- One of four upright legs between the floor plates and the top plate of a robot pedestal. Both plates are steel.
- The floor plate's upper face is 12.7 mm above the floor, the top plate's underside 574.6 mm.
- Two M24 screws that hold the robot come through the top plate here. Each stands 59.1 mm from the leg's axis and sticks out 26 mm below the plate. The leg must clear them and should carry their pull directly.
- The top plate has a large opening whose edge comes within 149 mm of the leg's axis.
- Emergency stop: 40 kN along the leg, and 7 kN sideways at its top, with both ends held.
- 6,000 a year, for indoor use.

The two screws decide the section. Their outer sides lie 71.1 mm from the axis, so a tube can surround them only if its bore is wider than 142 mm. I take steel tube of 171.45 × 6.35 mm. Its 158.75 mm bore clears the screws by about 8 mm, and its wall stands close round them under solid plate.

Strength is then ample. The 40 kN on 3,294 mm² gives 12 MPa. The side force bends the leg by 7 × 0.562 / 2 = 2.0 kNm, which over 131 cm³ adds 15 MPa. S235 yields at 235 MPa and welds without preheating.

The piece is a plain length of 561.9 mm, sawn square at both ends. Equal lengths and square ends matter, because the four legs together set how level the top plate lies before welding.

The part in CadQuery (millimetres):

```python
"""Leg. It stands on z = 0, the floor plate's upper face, 12.7 mm above the floor."""

import cadquery as cq

PEDESTAL_HIGH = 600
PLATE = 12.7
SLAB = 25.4
LEG_PIPE = 171.45
LEG_WALL = 6.35
LEG_LONG = PEDESTAL_HIGH - SLAB - PLATE

result = (
    cq.Workplane("XY")
    .circle(LEG_PIPE / 2)
    .circle(LEG_PIPE / 2 - LEG_WALL)
    .extrude(LEG_LONG)
)
```
